Please design the upper rail that ties three legs of a folding sawhorse into one frame. Datum: the horse's mid-length and its pivot axis.

The legs are 32 mm thick, centred at −254, −66 and +286 mm. Each has 2.8 mm pilots, 26 mm deep, at 27 and 57 mm below the axis for 4 x 45 countersunk wood screws with 8 mm heads. Folded, the rail should also lie across the other frame's legs, 32 mm thick, at −286, −98 and +254 mm.

Open, the undersides of those other legs form a plane. It meets your seating face 13.8 mm below the axis and rises outward, at 54° to your legs. Stay 2 mm clear of it. The outer face may stand 33 mm off the seat at most.

A log on the middle leg, together with the pivot's reaction, can push 1,500 N along that leg, to be passed to the end legs. Damp yards, dry storage, a woodworking shop, 3,000 a year.

Covering both sets of legs takes the rail from −302 to +302 mm, so it is 604 mm long. It is planed beech, 54 mm wide and 22 mm thick, centred on the pilots at 42 mm.

Its upper edge then lies 15 mm below the axis, close to the other legs. A sharp corner would clear them by only 1.0 mm; the R4 edge brings that to 2.6 mm.

If this rail alone carried the 1,500 N, it would bend with 184 Nm across its width, about 21 MPa at the middle leg's screw holes, so strength does not set the section. The screws do limit the thickness: with heads sunk 1 mm, they reach 24 mm into the 26 mm pilots, and a rail under 20 mm would let them bottom.

The six holes are 4.5 mm, because beech splits around a tight screw, with 10 mm countersinks. The outer edges of the ends get a 1.5 mm chamfer.

CAD program (CadQuery, mm):

```python
"""Front upper rail, along x from the horse's mid-length.

It lies on the legs at z = 0, with z pointing out of them; y points up the legs, and y = 0 is 42 mm below the pivot axis.
"""

import cadquery as cq

CROSSES = (-270, -82, 270)  # where the two legs of each cross meet
LEG_T = 32
RAIL_L = 2 * (CROSSES[-1] + LEG_T)
RAIL_W, RAIL_T, RAIL_R = 54, 22, 4
RAIL_CHAMFER = 1.5
SCREW_ROWS = (-15, 15)  # across the rail
SCREW_HOLE, COUNTERSINK = 4.5, 10
FRONT_LEGS = [LEG_T / 2 + x for x in CROSSES]


def screw_places(legs):
    return [(x, y) for x in sorted(legs) for y in SCREW_ROWS]


side = (
    cq.Workplane("XY")
    .box(RAIL_L, 2 * RAIL_W, RAIL_T, centered=(True, True, False))
    .edges("|Y and >Z")
    .chamfer(RAIL_CHAMFER)
)

result = (
    cq.Workplane("XY")
    .box(RAIL_L, RAIL_W, RAIL_T, centered=(True, True, False))
    .edges("|X")
    .fillet(RAIL_R)
    .intersect(side)
    .faces(">Z")
    .workplane(origin=(0, 0, RAIL_T))
    .pushPoints(screw_places(FRONT_LEGS))
    .cskHole(SCREW_HOLE, COUNTERSINK, 90)
)
```
